A wire feeder on a robot's arm needs a cover for its top and both sides that keeps spatter off the drive, lets the heat of a 170 W motor out, and comes off for repair. From the middle of the case's lower edge, two end panels have their outer faces at ±126.5 mm, are 173 mm wide over their side flanges and 230 mm high with bevelled upper corners, and have screw holes in those flanges 12 mm in from each end at heights of 14, 74 and 180 mm. On the left side the operator must reach the feed rolls and pressure knobs, which lie between 28 mm behind and 73 mm ahead and up to 152 mm high; a 186 × 150 mm door, centred 12.5 mm ahead and 102 mm up, will close that opening with two M4 thumb screws 168 mm apart. Yearly need: 300.

Top and sides in one piece leave no seams between them for spatter to enter, so the hood is a single sheet with four bends. It is 1.5 mm steel, laser-cut and folded, 253 mm long to end flush with the panels. Inside it is 173 mm wide and lies on their flanges; the two slanted faces follow the bevelled corners and stiffen the roof.

Twelve 4 mm holes take tapping screws into the panels. The hood then lifts straight off.

The window on the left is 150 × 130 mm. It spans heights from 37 to 167 mm, so rolls and knobs are all within reach, and the door overlaps it all round. Two 5.4 mm holes hold clinch nuts for the thumb screws, because 1.5 mm of sheet is too thin for a lasting M4 thread.

Twelve upright slots, 12 × 4 mm, low on each side let cool air in. Alone they would leave the warm air no way out: they end 18 mm up, the motor stands from 59 to 179 mm and the roof is closed. So twelve more such slots, centred 184 mm up, let it out on the right side, away from the rolls. Spatter grains under 4 mm pass such slots and can reach the drive, so stainless steel mesh with 1 mm openings lies behind all three rows. Its strips, 130 × 20 mm, are glued in with heat-resistant silicone after painting, because paint could clog them. The motor's temperature at full feed, with the mesh fitted, must still show whether the slots are enough. Dust and finer grains still enter, a trade-off for the cooling.

CAD program (build123d, mm):

```python
"""Feeder hood. x points ahead, y to the left and z up; the middle of the case's lower edge lies at (62.5, 0, 298)."""

import math
from typing import NamedTuple
from build123d import *

UP = Rot(0, 0, 0)
LEFT, RIGHT = Rot(-90, 0, 0), Rot(90, 0, 0)
PITCH = {3: 0.5, 4: 0.7, 5: 0.8, 6: 1, 8: 1.25, 10: 1.5, 12: 1.75, 16: 2}
LEAD_IN = 0.8  # chamfer of seats and spigots


class Holes(NamedTuple):
    """Like holes. Each place is a mouth, with z out of the metal."""

    name: str
    at: list
    d: float
    depth: float
    kind: str = "clear"  # clear or tap through: right through; tap or ream: to that depth; spot: a flat seat
    sink: tuple = ()  # counterbore: diameter, depth
    fine: float = 0  # pitch, if not coarse

    @property
    def pitch(self):
        return self.fine or PITCH[self.d]

    @property
    def drill(self):
        return {6.75: 6.8}.get(self.d - self.pitch, round(self.d - self.pitch, 2)) if "tap" in self.kind else self.d

    @property
    def drilled(self):
        return self.depth + (2.5 * self.pitch if self.kind == "tap" else 0)

    def seats(self, height=0):
        """Where the heads of the screws bear."""
        return [p * Pos(0, 0, height - (self.sink[1] if self.sink else 0)) for p in self.at]


class Seat(NamedTuple):
    """A machined bore with a lead-in. Its place is the mouth, with z out of the metal."""

    name: str
    at: Location
    d: float
    depth: float
    cored: float = 0  # diameter of the hole in the blank
    lead: float = LEAD_IN


class Flat(NamedTuple):
    """A milled face or pocket. Its place is on the floor, and its outline runs round circles (x, y, r)."""

    name: str
    at: Location
    circles: list
    height: float


def polar(r, angle, about=(0, 0)):
    return about[0] + r * math.cos(math.radians(angle)), about[1] + r * math.sin(math.radians(angle))


def grid(place, xs, ys):
    return [place * Pos(x, y) for x in xs for y in ys]


def both(v):
    return -v, v


def turned(profile, at=UP):
    """A solid of revolution from (r, z) corners; a third number rounds that corner."""
    return Solid.revolve(Plane.XZ * Face(outline(profile)), 360, Axis.Z).moved(at)


def cutters(f):
    if isinstance(f, Flat):
        return [prism(band(f.circles), 0, f.height, f.at)]
    r = f.d / 2
    if isinstance(f, Seat):
        mouth = [(0, 0.5), (r + f.lead + 0.5, 0.5), (r, -f.lead)] if f.lead else [(0, 0), (r, 0)]
        return [turned([*mouth, (r, -f.depth), (0, -f.depth)], f.at)]
    side = [(0, 0), (f.sink[0] / 2, 0), (f.sink[0] / 2, -f.sink[1]), (r, -f.sink[1])] if f.sink else [(0, 0), (r, 0)]
    tail = [(f.drill / 2, -f.depth), (f.drill / 2, -f.drilled)] if f.kind == "tap" else []
    point = 0.18 * f.drill if f.kind in ("tap", "ream") else 0
    return [turned([*side, (r, -f.depth), *tail, (0, -f.drilled - point)], p) for p in f.at]


def cut(*features):
    """Takes holes and seats out of the part that is being built."""
    add([c for f in features for c in cutters(f)], mode=Mode.SUBTRACT)


def outline(corners):
    """A closed wire through (x, y) corners; a third number rounds that corner."""
    points, runs = [Vector(c[0], c[1]) for c in corners], []
    for k, (c, p) in enumerate(zip(corners, points)):
        if len(c) < 3:
            runs.append([p])
            continue
        a, b = (points[k - 1] - p).normalized(), (points[(k + 1) % len(points)] - p).normalized()
        half = math.acos(a.dot(b)) / 2
        runs.append([p + a * (c[2] / math.tan(half)), p + (a + b).normalized() * (c[2] / math.sin(half) - c[2]), p + b * (c[2] / math.tan(half))])
    return joined(runs)


def joined(runs):
    edges = []
    for run, after in zip(runs, runs[1:] + runs[:1]):
        if len(run) == 3:
            edges.append(Edge.make_three_point_arc(*run))
        edges.append(Edge.make_line(run[-1], after[0]))
    return Wire(edges)


def band(circles, inset=0):
    """A wire drawn anticlockwise round circles (x, y, r), as a belt lies; a negative r is a hollow."""
    circles, runs = [(x, y, r - inset) for x, y, r in circles], []
    if len(circles) == 1:
        return Wire.make_circle(circles[0][2], Plane((*circles[0][:2], 0)))
    normals = [math.degrees(math.atan2(b[1] - a[1], b[0] - a[0]) - math.acos((a[2] - b[2]) / math.dist(a[:2], b[:2]))) for a, b in zip(circles, circles[1:] + circles[:1])]
    for (x, y, r), start, end in zip(circles, normals[-1:] + normals, normals):
        sweep = (end - start) % 360 if r > 0 else -((start - end) % 360)
        runs.append([Vector(polar(r, start + f * sweep, (x, y))) for f in ((0, 0.5, 1) if r else (0,))])
    return joined(runs)


def pad(xs, ys, r):
    """The four corner circles of a rounded rectangle."""
    return [(xs[0] + r, ys[0] + r, r), (xs[1] - r, ys[0] + r, r), (xs[1] - r, ys[1] - r, r), (xs[0] + r, ys[1] - r, r)]


def oblong(size, r):
    return pad(both(size[0] / 2), both(size[1] / 2), r)


def prism(wire, z0, z1, at=UP):
    return Solid.extrude(Face(wire), (0, 0, z1 - z0)).moved(at * Pos(0, 0, z0))


def folded(line, t, z0, z1, at=UP):
    """Sheet bent along a line of (x, y) corners, t thick to the line's left, with inner radius t."""
    points, left, right = [Vector(p) for p in line], [], []
    for k, p in enumerate(points):
        a = (p - points[k - 1] if k else points[1] - p).normalized()
        b = (points[k + 1] - p).normalized() if k < len(points) - 1 else a
        n, turn = Vector(-(a + b).Y, (a + b).X).normalized(), a.cross(b).Z
        q = p + n * (t / n.dot(Vector(-a.Y, a.X)))
        radii = ((), ()) if abs(turn) < 1e-6 else ((2 * t,), (t,)) if turn > 0 else ((t,), (2 * t,))
        right.append((p.X, p.Y, *radii[0]))
        left.append((q.X, q.Y, *radii[1]))
    return prism(outline(right + left[::-1]), z0, z1, at)


def slot(x, y, length, width):
    return band([(x - length / 2, y, width / 2), (x + length / 2, y, width / 2)])


CLINCH = {4: (5.4, 7.9), 5: (6.4, 8.7)}  # self-clinching nuts: hole and body


def window(size, place, z0, z1, r=10):
    return prism(band(oblong(size, r)), z0, z1, place)


SIDES = RIGHT, LEFT  # the hood's right side faces -y, its left side +y
FEEDER_X, FEEDER_Y, FEEDER_LOW, FEEDER_TOP, FEEDER_CHAMFER = (-64, 189), 88, 298, 530, (41, 34)
SHEET_T = 1.5
ALONG_X = Plane.YZ.location  # a section (y, z) carried along x
HOOD_LINE = [(FEEDER_Y, FEEDER_LOW), (FEEDER_Y, FEEDER_TOP - FEEDER_CHAMFER[1]), (FEEDER_Y - FEEDER_CHAMFER[0], FEEDER_TOP), (FEEDER_CHAMFER[0] - FEEDER_Y, FEEDER_TOP), (-FEEDER_Y, FEEDER_TOP - FEEDER_CHAMFER[1]), (-FEEDER_Y, FEEDER_LOW)]
HOOD_SCREW_X, HOOD_SCREW_Z = 12, (312, 372, 478)


def on_sides(xs, y, zs):
    return [Pos(x, s * y, z) * side for s, side in zip(both(1), SIDES) for x in xs for z in zs]


HOOD_HOLES = Holes("hood screws", on_sides((FEEDER_X[0] + HOOD_SCREW_X, FEEDER_X[1] - HOOD_SCREW_X), FEEDER_Y, HOOD_SCREW_Z), 4, SHEET_T)
DOOR_AT = Pos(75, FEEDER_Y, 400) * LEFT
DOOR_WINDOW = (150, 130)
DOOR_NUT_HOLES = Holes("door nuts", grid(DOOR_AT, both(84), [0]), CLINCH[4][0], SHEET_T)
# Air enters low on both sides and leaves high on the right. Mesh strips, 130 x 20, are glued in behind the three rows after painting; they are not drawn
VENT_X = range(24, 140, 10)
VENTS = on_sides(VENT_X, FEEDER_Y, [FEEDER_LOW + 12]) + [Pos(x, -FEEDER_Y, FEEDER_LOW + 184) * RIGHT for x in VENT_X]

with BuildPart() as hood:
    add(folded(HOOD_LINE, SHEET_T, *FEEDER_X, ALONG_X))
    add([prism(slot(0, 0, 8, 4), -3, 1, p * Rot(0, 0, 90)) for p in VENTS], mode=Mode.SUBTRACT)
    add(window(DOOR_WINDOW, DOOR_AT, -SHEET_T, 0), mode=Mode.SUBTRACT)
    cut(HOOD_HOLES, DOOR_NUT_HOLES)

result = hood.part
```
